Close the top of a drone's electronics bay against rain. Heights are from the bay's floor plate, plan positions from its middle, nose toward -y.

The bay's wall ends at height 31. Its outside is 182 mm across flats at height 1, with corners cut off 102 mm out, and 88 mm out just anticlockwise of that, and leans in by 1 degree; its top is 2.9 mm thick. Just clockwise of each 102 mm cut, a rounded corner of the wall still stands 106 mm out. The foam seal on it is squeezed to 1 mm. A screwed deck lies above, its underside at height 36, and can press on the lid. Four 8 mm posts under it pass outside the wall where the corners are cut deeper, at (53, 84.1), (-84.1, 53), (-53, -84.1) and (84.1, -53).

Two battery catches, 16 mm wide at x = ±36, are tongues of that deck, rooted at y = 48 and running to the rear. Their undersides are at height 38, and a thumb bends them down by 3.6 degrees.

Battery leads pass in 12 mm grommets at (-35.5, -71) and (52.5, -71), and an antenna lead in a 4.5 mm one at (0, -82). All three have 1.8 mm grooves. Their flanges are 1.5 mm thick, and 16 mm across on the battery leads and 8.5 mm on the antenna's; the deck has recesses for the upper ones. Quantity: 800 a year.

The deck above is already screwed down, so the lid needs no screws. A rib 1.2 mm wide runs round its top and rises 1 mm to height 36, where the deck presses it and the seal below.

The rib stops for 20 mm at each battery catch. Bent down, a tongue's underside comes to height 38 - 40 x sin 3.6° = 35.5 mm where it crosses the rib's line. It clears the lid's top at 35 mm but would strike a rib at 36.

It is moulded in PC-ABS V0, with a 1.8 mm top that fits the grommets' grooves. A lip 2.4 mm deep drops inside the wall with 0.2 mm of play, and locates the lid while the deck is put on. The outside carries on the wall's 1 degree lean, and its top edge is chamfered. The three lead holes run straight up, so the mould forms them without slides.

A plain lip would overlap the lower flange of the grommet at (-35.5, -71) by 0.5 mm and that of the antenna's by 0.4 mm. So it is scalloped there to 16.5 and 9 mm across, round the holes' middles, which leaves about 0.8 mm of its 1.5 mm, and 0.7 mm at the tip. All the lip's faces have at least 1 degree of draft: square ones, up to 3.6 mm deep round the whole core, would not leave the mould freely.

The model, in CadQuery:

```python
"""Body lid. A lip locates it in the shell, and the deck presses on its rib."""

import math
import cadquery as cq

DRAFT = 1
HINGE_H = 36  # from the floor plate to the deck's underside
CORNER_ANGLES = (225, 315, 45, 135)
BODY_HALF = 91
PLUG_WAY = 12  # the hole for a battery lead's grommet
GASKET_GAP, SHELL_TOP, LID_TOP, SHELL_WALL, LID_CHAMFER = 1, 31, 35, 1.8, 2.4
LID_Z = SHELL_TOP + GASKET_GAP
SHELL_CORNER, SHELL_ROUND = [(102, -14.7), (102, 10), (88, 17)], 5.5
GROMMET_HOLE = PLUG_WAY
COAX_HOLE = 4.5
ANTENNA_Y = -88.5
CATCH_XS = (-36, 36)
CATCH_ROOT = 48
CATCH_W = 16
PACK_X = 44


def turned(point, angle):
    """A point of the plan turned about the origin; a corner radius after x and y stays."""
    c, s = math.cos(math.radians(angle)), math.sin(math.radians(angle))
    return (point[0] * c - point[1] * s, point[0] * s + point[1] * c, *point[2:])


def all_corners(points):
    return [turned(p, angle) for angle in CORNER_ANGLES for p in points]


def inset(points, by):
    """An anticlockwise polygon with every side moved inward; the radius of an outside corner shrinks with it."""
    moved = []
    for a, b, c in zip(points[-1:] + points, points, points[1:] + points[:1]):
        n, m = (cq.Vector(p[1] - q[1], q[0] - p[0]).normalized() for p, q in ((a, b), (b, c)))
        way = (n + m) * (by / (1 + n.dot(m)))
        moved.append((b[0] + way.x, b[1] + way.y, *(max(r - by, 0.5) for r in b[2:])))
    return moved


def outline(points, z):
    """A polygon at this height, with a corner rounded by a third number in the point."""
    corners, edges = [], []
    for a, b, c in zip(points[-1:] + points, points, points[1:] + points[:1]):
        at, radius = cq.Vector(b[0], b[1], z), b[2] if len(b) > 2 else 0
        if not radius:
            corners.append([at])
            continue
        back, ahead = ((cq.Vector(p[0], p[1], z) - at).normalized() for p in (a, c))
        half = back.getAngle(ahead) / 2
        run, rise = radius / math.tan(half), radius / math.sin(half) - radius
        corners.append([at + back * run, at + (back + ahead).normalized() * rise, at + ahead * run])
    for corner, following in zip(corners, corners[1:] + corners[:1]):
        if len(corner) > 1:
            edges.append(cq.Edge.makeThreePointArc(*corner))
        edges.append(cq.Edge.makeLine(corner[-1], following[0]))
    return cq.Wire.assembleEdges(edges)


def shell_points():
    reach = BODY_HALF * math.sqrt(2)
    return all_corners([(108, 108 - reach, SHELL_ROUND), *SHELL_CORNER, (SHELL_CORNER[-1][0], reach - SHELL_CORNER[-1][0], SHELL_ROUND)])


LEAD_SPOTS, COAX_AT = [(x + 8.5, -71) for x in (-PACK_X, PACK_X)], (0, ANTENNA_Y + 6.5)  # where the leads go through the lid
LID_HOLES = [*((GROMMET_HOLE, at) for at in LEAD_SPOTS), (COAX_HOLE, COAX_AT)]


def wall_points(by, z):
    """The drafted side of the body at this height, moved inward."""
    return inset(shell_points(), by + math.tan(math.radians(DRAFT)) * (z - GASKET_GAP))


def wall_section(by, z):
    return outline(wall_points(by, z), z)


def wall_plug(by, z, depth, draft):
    """A wall section drawn downward; with draft it narrows as it goes."""
    points = wall_points(by, z)
    end = inset(points, depth * math.tan(math.radians(draft)))
    return cq.Solid.makeLoft([outline(points, z), outline(end, z - depth)], True)


under = LID_TOP - SHELL_WALL
tongues = (
    cq.Workplane("XY", origin=(0, (CATCH_ROOT + 95) / 2, LID_TOP))
    .pushPoints([(x, 0) for x in CATCH_XS])
    .rect(CATCH_W + 4, 95 - CATCH_ROOT)
    .extrude(HINGE_H - LID_TOP)
)
rib = cq.Workplane(
    obj=cq.Solid.extrudeLinear(
        wall_section(2.7, LID_TOP), [wall_section(3.9, LID_TOP)], cq.Vector(0, 0, HINGE_H - LID_TOP)
    )
).cut(tongues)

plate = cq.Solid.makeLoft(
    [wall_section(0, LID_Z), wall_section(0, LID_TOP - LID_CHAMFER), wall_section(LID_CHAMFER, LID_TOP)], True
)
lid = (
    cq.Workplane(obj=plate)
    .union(cq.Workplane(obj=wall_plug(3.1, LID_Z, 2.4, DRAFT)))
    .cut(cq.Workplane(obj=wall_plug(4.6, under, 6, -DRAFT)))
    .union(rib)
)
for d, at in LID_HOLES:
    lid = lid.cut(cq.Workplane("XY", origin=(*at, under)).circle(d / 2).extrude(SHELL_WALL))
    # scallops the lip where the grommet's lower flange would meet it
    r = (d + 4.5) / 2
    scallop = cq.Solid.makeCone(
        r, r + 6 * math.tan(math.radians(1.5)), 6, cq.Vector(*at, under), cq.Vector(0, 0, -1)
    )
    lid = lid.cut(cq.Workplane(obj=scallop))

result = lid
```
